Please design the white face of a children's teaching robot. Measure from the nodding axis: x sideways from the middle, y to the back, z up.

- The head's frame plate has its front face at y -43. Screws come through it from behind at (±44, z 40) and (±44, z 74).
- The hood, the back of the head, meets the face at y 0 and is screwed to it from behind at (±80, z 10) and (±74, z 86). Its front opening is 201 wide at z 48 and reaches up to z 134.
- The neck ends in a ball of radius 66 about the origin, on a tube of radius 42. The head nods 16 degrees each way over it, and fingers must not be trapped.
- Two black eyes, 2 thick, are bonded on.
- A microphone, 9.7 across and 12 long, listens through the mouth.

Children touch and push the face. It is glossy, used indoors, and we need 20 a year.

Twenty faces a year don't pay for a mould, so I sinter the shell in PA12, then fill and paint it. The wall is 3 mm, and 2.3 mm in the flared mouth round the neck. Sintering needs no draft, so the eight screw bosses can run straight back from the curved skin. Each is 8 mm across with a 2.3 mm pilot hole for a 2.9 mm thread-forming screw, and all screws come from behind, out of sight from the front.

Round the neck I cut a sphere of radius 69.5 mm about the nodding axis. The gap to the ball is then 3.5 mm at every angle, too narrow for a finger. Below it the mouth of the shell flares from a radius of 64 mm to about 71 mm at the chin, so the chin stays well off the neck tube when the head nods.

The eyes' seats are 1.1 mm deep, which leaves 1.9 mm of wall, with 0.4 mm of play round the edge. The microphone sits in a 10.2 mm bore behind a 4 mm hole in the mouth. The mouth is a hollow 2.5 mm deep: the microphone's boss backs its middle, but just beside the boss only 1.1 mm of wall is left. That thin patch is about 6.5 mm wide and 8 mm high on each side. Taken as a strip held at both ends, with a child's finger pushing 50 N on its middle, it bears 50 × 6.5 / 8 = 41 N mm on a section of 8 × 1.1² / 6 = 1.6 mm³, or 25 MPa. Sintered PA12 breaks at about 45 MPa, so the patch holds. A button nose is part of the shell.

The model, in CadQuery:

```python
"""Face shell. Here z is measured from the floor, so the nodding axis lies at y 0, z 790; x and y are as in the brief."""

import math
import cadquery as cq

WALL = 3
THIN_WALL = 2.5
FACE_ROWS = [(733, 12, -20, 6, -6, 2, 2), (737, 35, -55, 30, -4, 2, 2), (746, 56, -75, 52, -2, 2, 2), (762, 74, -87, 70, 0, 2, 2),
             (780, 86, -93, 82, 0, 2, 2), (803, 95, -96, 90, 0, 2, 2), (838, 100, -97, 94, 0, 2, 2), (871, 99, -93, 92, 0, 2, 2),
             (900, 93, -85, 85, 0, 2, 2), (935, 76, -66, 66, 0, 2, 2)]
BROW = [(97.6, 812), (100.6, 838), (99, 858), (93, 874), (83, 887), (66, 901), (44, 914), (22, 922), (0, 924)]  # x, z of the hood's opening
NOD_Z = 790
BALL_R = 66
BALL_GAP, NECK_OPENING = 3.5, [(80.5, 720), (61.5, 770)]  # radius, z: with the nod on its stop its edge stays over 12 off the neck
EYE_X, EYE_Z, EYE_A, EYE_B, EYE_SLANT, EYE_T = 46, 854, 25.5, 36.5, 22, 2
NOSE_Z = 824
MOUTH_Z = 802
SHEET = 3
PILOT_D, BOSS_D = 2.3, 8  # for 2.9 thread-forming screws
HEAD_FRAME_Y = -40


def paired(*points):
    return [(s * x, y) for s in (1, -1) for x, y in points]


FACE_HOLES = paired((44, 830), (44, 864))
HOOD_HOLES = paired((80, 800), (74, 876))


def running(steps):
    """The running total of the steps, from 0."""
    totals = [0]
    for step in steps:
        totals.append(totals[-1] + step)
    return totals


def faired(rows, count):
    """count rows along a natural cubic spline through the given ones."""
    steps = [math.dist(a, b) ** 0.5 for a, b in zip(rows, rows[1:])]
    knots = running(steps)
    bows = [[0] * len(rows[0]) for _ in rows]
    for _ in range(40):
        for k, (g, h) in enumerate(zip(steps, steps[1:]), 1):
            bows[k] = [(6 * ((c - b) / h - (b - a) / g) - g * p - h * q) / (2 * (g + h))
                       for a, b, c, p, q in zip(rows[k - 1], rows[k], rows[k + 1], bows[k - 1], bows[k + 1])]
    out = []
    for i in range(count):
        s = knots[-1] * i / (count - 1)
        k = min(sum(knot <= s for knot in knots), len(steps)) - 1
        t = (s - knots[k]) / steps[k]
        out.append([a + t * (b - a) - steps[k] ** 2 / 6 * t * (1 - t) * ((2 - t) * p + (1 + t) * q)
                    for a, b, p, q in zip(rows[k], rows[k + 1], bows[k], bows[k + 1])])
    return out


def spaced(points, count):
    """count points at even steps round a closed outline."""
    run = running((b - a).Length for a, b in zip(points, points[1:]))
    spots = [(sum(r <= s for r in run) - 1, s) for s in (run[-1] * k / count for k in range(count))]
    return [points[i] + (points[i + 1] - points[i]) * ((s - run[i]) / (run[i + 1] - run[i])) for i, s in spots]


def oval(z, half, y0, y1, ym, front=2, rear=2, count=24):
    """A level section of four quarter ovals about 0, ym; fullness 2 is an ellipse."""
    points = []
    for k in range(241):
        c, s = -math.sin(k * math.pi / 120), math.cos(k * math.pi / 120)
        n = rear if s > 0 else front
        r = (abs(c) ** n + abs(s) ** n) ** (-1 / n)
        points.append(cq.Vector(r * c * half, ym + r * s * (y1 - ym if s > 0 else ym - y0), z))
    return spaced(points, count)


def both_halves(half):
    return [*half, *((-x, z) for x, z in half[-2::-1])]


def body(inset=0.0):
    """A smooth solid through the face's sections, set in all round by inset (out, if negative)."""
    rings, wires = [oval(*row) for row in faired(FACE_ROWS, 2 * len(FACE_ROWS))], []
    count = len(rings[0])

    def inward(k, i):
        along = rings[min(k + 1, len(rings) - 1)][i] - rings[max(k - 1, 0)][i]
        return along.cross(rings[k][(i + 1) % count] - rings[k][i - 1]).normalized()

    middle = rings[len(rings) // 2]
    way = math.copysign(1, inward(len(rings) // 2, 0).dot(middle[count // 2] - middle[0]))
    half = count // 2
    for k, ring in enumerate(rings):
        points = [p + inward(k, i) * (inset * way) for i, p in enumerate(ring)]
        if k in (0, len(rings) - 1):
            square = (ring[count // 3] - ring[0]).cross(ring[2 * count // 3] - ring[0]).normalized()
            level = sum(p.dot(square) for p in points) / count
            points = [p + square * (level - p.dot(square)) for p in points]

        def heading(i):
            return ((points[i + 1] - points[i - 1]) * 8 - (points[i + 2] - points[i - 2])) * (1 / 12)

        wires.append(cq.Wire.assembleEdges([
            cq.Edge.makeSpline((points + points[:1])[a:a + half + 1], tangents=[heading(a), heading(b)],
                               parameters=list(range(half + 1)), scale=False)
            for a, b in ((0, half), (half, 0))]))
    return cq.Workplane(obj=cq.Solid.makeLoft(wires))


def on_skin(solid, z):
    """The plane that touches the front of a body at x 0, z, with its normal outward."""
    line = cq.Edge.makeLine(cq.Vector(0.01, -150, z), cq.Vector(0.01, 0, z))
    point = min(line.intersect(solid).Vertices(), key=lambda v: v.Y)
    front = min(solid.Faces(), key=lambda f: f.distance(point))
    normal = front.normalAt(point.Center())
    return cq.Plane(origin=(0, point.Y, z), xDir=(1, 0, 0), normal=(0, normal.y, normal.z))


def facing(y):
    """x, z at a depth, looking to the front."""
    return cq.Plane(origin=(0, y, 0), xDir=(1, 0, 0), normal=(0, -1, 0))


def rods(on, points, d, z0, z1):
    """Cylinders at points of a plane, from z0 to z1 along its normal."""
    return cq.Workplane(on).workplane(offset=z0).pushPoints(points).circle(d / 2).extrude(z1 - z0)


def rod(on, d, z0, z1):
    return rods(on, [(0, 0)], d, z0, z1)


def brow(grow, y0, y1):
    """The hood's opening, drawn through from y0 to y1."""
    arch = both_halves(BROW)
    ways = [(cq.Vector(*arch[min(k + 1, len(arch) - 1)]) - cq.Vector(*arch[max(k - 1, 0)])).normalized() for k in range(len(arch))]
    arch = [(x + w.y * grow, z - w.x * grow) for (x, z), w in zip(arch, ways)]
    low = arch[0][1]
    return (
        cq.Workplane(facing(y1))
        .moveTo(*arch[0])
        .spline(arch[1:], includeCurrent=True)
        .lineTo(-140, low)
        .lineTo(-140, 700)
        .lineTo(140, 700)
        .lineTo(140, low)
        .close()
        .extrude(y1 - y0)
    )


def neck_opening(grow=0.0):
    """The flared mouth that lets the head nod on the neck and leaves a finger room under the chin."""
    (wide, low), (narrow, high) = NECK_OPENING
    return (
        cq.Workplane("YZ")
        .polyline([(0, low), (wide + grow, low), (narrow + grow, high), (0, high)])
        .close()
        .revolve(360, (0, 0, 0), (0, 1, 0))
    )


def neck_ball():
    return cq.Workplane(cq.Plane(origin=(0, 0, NOD_Z), xDir=(0, 1, 0), normal=(0, 0, 1))).sphere(BALL_R + BALL_GAP)


def eye_outline(side, grow=0.0):
    return (
        cq.Workplane(facing(-30))
        .pushPoints([(side * EYE_X, EYE_Z)])
        .ellipse(EYE_A + grow, EYE_B + grow, rotation_angle=side * EYE_SLANT)
        .extrude(90)
    )


face = body()
nose, mouth = on_skin(face.val(), NOSE_Z), on_skin(face.val(), MOUTH_Z)
microphone = cq.Plane(origin=(0, mouth.origin.y + 5, MOUTH_Z), xDir=(1, 0, 0), normal=(0, -1, 0))
lips = (
    cq.Workplane(mouth)
    .workplane(offset=7)
    .ellipseArc(25, 9.5, 0, 180, startAtCurrent=False)
    .close()
    .revolve(360, (0, 0, 0), (1, 0, 0))
)
button = (
    cq.Workplane(nose)
    .workplane(offset=-1.5)
    .ellipseArc(7.5, 9.5, -90, 90, startAtCurrent=False)
    .close()
    .revolve(360, (0, 0, 0), (0, 1, 0))
)
room = (
    body(WALL)
    .intersect(brow(-WALL, -150, 10))
    .cut(neck_opening(THIN_WALL))
    .cut(rods(facing(HEAD_FRAME_Y - SHEET), FACE_HOLES, BOSS_D, 0, 70))
    .cut(rods(facing(0), HOOD_HOLES, BOSS_D, -20, 90))
    .cut(rod(microphone, 14, -6, 10))
)

part = face.intersect(brow(0, -150, 0)).cut(room).cut(neck_opening()).cut(neck_ball())
eye_bed = body(EYE_T / 2 + 0.1)
for s in (1, -1):
    part = part.cut(eye_outline(s, 0.4).cut(eye_bed))  # eye seats
part = (
    part.union(button)
    .cut(lips)
    .cut(rod(microphone, 4, -1, 10))
    .cut(rod(microphone, 10.2, -8, 0))
    .cut(rods(facing(HEAD_FRAME_Y - SHEET), FACE_HOLES, PILOT_D, 0, 9))
    .cut(rods(facing(0), HOOD_HOLES, PILOT_D, 0, 9))
)

# The piece without its offcuts.
result = cq.Workplane(obj=max(part.solids().vals(), key=lambda s: s.Volume()))
```
